Above a 30 W halogen lamp in a microscope's foot, one housing has to carry the collector lens, the field iris and the thread for a lens cell. With the iris's underside as datum, the stand offers a downward-facing seat at -8 mm, 69 mm across, with a 50.2 mm hole and three M3 threads on a 29.5 mm radius at 90, 210 and 330 degrees; the collector (30 mm across, flat side down) sits at -25.5 mm, 19 mm over the lamp's glass. The iris is 40 mm across and 5 high, the cell has a 44 x 0.5 mm thread from 5.1 to 8.2 mm and a shoulder at 9 mm, and a hand ring with a 50.15 mm bore drives the iris by a 2 mm screw at 3.5 mm, 45 degrees either side of the rear; 3,000 a year.

The lamp's heat rules out plastic this close to the bulb. Turned 6061 aluminium stands it, conducts it into the stand, and keeps lens, iris and cell on one axis.

The housing enters from below. A 66 mm flange, 3 mm thick, meets the seat at -8 mm and has three 3.4 mm holes. The 49.96 mm neck passes the 50.2 mm hole with 0.12 mm all round, then guides the hand ring above the stand.

The collector drops in from the top through a 30.1 mm bore and rests on a lip 1.5 mm thick, open to 27 mm. Round it the body is only 35 mm across.

The iris lies on the floor of a 40 mm bore, and an M2 screw at the front, 1 mm up, locks its rim. A slot 2.2 mm high lets the drive screw through at the rear and stops it at 45 degrees each way. The 44 x 0.5 thread above has a relief at its foot.

The part in build123d (millimetres):

```python
"""Field housing."""

from math import asin, cos, radians, sin
from build123d import *

PLAY = 0.04  # running fits, off the shaft
CEMENT = 0.1
PITCH = {2: 0.4, 2.5: 0.45, 3: 0.5, 4: 0.7, 5: 0.8}
UP = (0, 0, 1)
REAR = (0, 1, 0)
FIELD = Pos(0, 0, 81)
NECK_D = 50
NECK_H = 9
IRIS_D = 40
IRIS_PIN_Z = 3.5
IRIS_SWING = 45
IRIS_SLOT = 2.2
IRIS_CHORD = IRIS_D / 2 * cos(radians(IRIS_SWING) + asin(2 / IRIS_D))
FIELD_SEAT, FIELD_SCREW_R, THIRDS = 73, 29.5, (90, 210, 330)


def polar(r, angle, z=0):
    return Vector(r * cos(radians(angle)), r * sin(radians(angle)), z)


def aim(at, way):
    return Plane(at, z_dir=way).location


def contour(z, *steps):
    """(r, z) corners from z upward. A step is (diameter, up to z) or (diameter, tapering to, up to z)."""
    points = []
    for *d, top in steps:
        points += [(d[0] / 2, z), (d[-1] / 2, top)]
        z = top
    return list(dict.fromkeys(points))


def turned(outside, bore=None, edge=0.3):
    """Revolves an outside and a bore about z, and breaks the square outer corners."""
    outer = contour(*outside)
    ring = [Vector(p) for p in outer + contour(*(bore or (outside[0], (0, outer[-1][1]))))[::-1]]
    corners = []
    for a, b, c in zip(ring[-1:] + ring, ring, ring[1:] + ring[:1]):
        seat = b in ring[len(outer) + 1:-1]
        come, go = (b - a).normalized(), (c - b).normalized()
        size = round(min(edge, (b - a).length / 3, (c - b).length / 3), 2)
        corners += [b - come * size, b + go * size] if size and b.X and not seat and come.cross(go).Z > 0.999 else [b]
    revolve(Plane.XZ * Face(Wire.make_polygon(corners)), Axis.Z)


def hole(at, along, d, depth, **finish):
    return {"at": tuple(at), "along": tuple(along), "d": d, "depth": depth, **finish}


def tapped(at, along, size, length, pitch=None):
    pitch = pitch or PITCH[size]
    return hole(at, along, round(size - pitch, 1), length + 2 * pitch, tap=size, tap_depth=length, pitch=pitch)


def drill(holes):
    cutters = []
    for h in holes:
        d = h.get("ream", h["d"])
        steps = [(h["tap"], h["tap_depth"])] if "tap" in h else [(h["countersink"] + 2, d, (h["countersink"] - d) / 2)] if "countersink" in h else []
        section = Wire.make_polygon([(0, -1), *contour(-1, *steps, (d, h["depth"])), (0, h["depth"] + h.get("point", 0))])
        cutters.append(aim(h["at"], h["along"]) * Solid.revolve(Plane.XZ * Face(section), 360, Axis.Z))
    add(cutters, mode=Mode.SUBTRACT)


def block(x, y, z, mode=Mode.ADD):
    with Locations((sum(x) / 2, sum(y) / 2, sum(z) / 2)):
        Box(abs(x[1] - x[0]), abs(y[1] - y[0]), abs(z[1] - z[0]), mode=mode)


FIELD_LOCK = tapped((0, -NECK_D / 2, 1), REAR, 2, 6)


def iris_slot():
    block((-30, 30), (IRIS_CHORD, 30), (IRIS_PIN_Z - IRIS_SLOT / 2, IRIS_PIN_Z + IRIS_SLOT / 2), Mode.SUBTRACT)


FIELD_FLANGE = FIELD_SEAT - FIELD.position.Z
FIELD_HOLES = [hole(polar(FIELD_SCREW_R, a, FIELD_FLANGE - 3), UP, 3.4, 4) for a in THIRDS]

with BuildPart() as housing:
    turned((-27, (35, FIELD_FLANGE - 3), (66, FIELD_FLANGE), (NECK_D - PLAY, NECK_H)), (-27, (27, -25.5), (30 + CEMENT, 0), (IRIS_D, 4.4), (44.4, 5.4), (44, NECK_H)))
    iris_slot()
    drill(FIELD_HOLES + [FIELD_LOCK])

result = housing.part
```
